Two small pads hold a slotted steel plate, 5 mm thick, off the side of a steel bar in the folding rail of an exercise machine, which makes 8,000 pads a year. A locking pin slides in the slot, and its head, 14 mm across and 2 mm thick, must run freely between plate and bar. Measured from the slot's centre line, the bar reaches from 9 mm below to 21 mm above, and the plate from 15 mm below to 13 mm above. Along the slot, each pad has 25 mm of room between the pin's head or its entry hole and the next edge or screw hole. If someone pulls the raised rail past its stop, the plate takes 1,200 N along the slot. The joint is permanent and stays indoors.

The pad sets a gap and carries shear. At 3 mm thick it leaves the 2 mm pin head 0.5 mm on each side.

Plate and bar overlap from 9 mm below the slot's centre line to 13 mm above it. The pad reaches from 8 below to 12 above, which leaves 7 mm of plate below it and 9 mm of bar above it for the welds. Its 20 mm length fits the 25 mm of room.

Each pad takes half the pull, 600 N. On one 20 mm weld with a 2 mm throat that is 15 MPa, so S235 is ample, and it welds readily to the steel on both sides. The blank is cut by laser from 3 mm sheet, with 2 mm corner radii and no holes. It is powder coated together with the welded rail.

The part in FreeCAD (millimetres):

```python
"""Guide pad. Holds the guide off the bar, and so leaves room for the pin's head."""

import FreeCAD as App
import Part
from FreeCAD import Vector

pad = Part.makeBox(20, 20, 3, Vector(-10, -8, 0))
upright = [
    e for e in pad.Edges
    if abs(e.Vertexes[0].Z - e.Vertexes[1].Z) > 1
]
result = pad.makeFillet(2, upright)

Part.show(result)
```
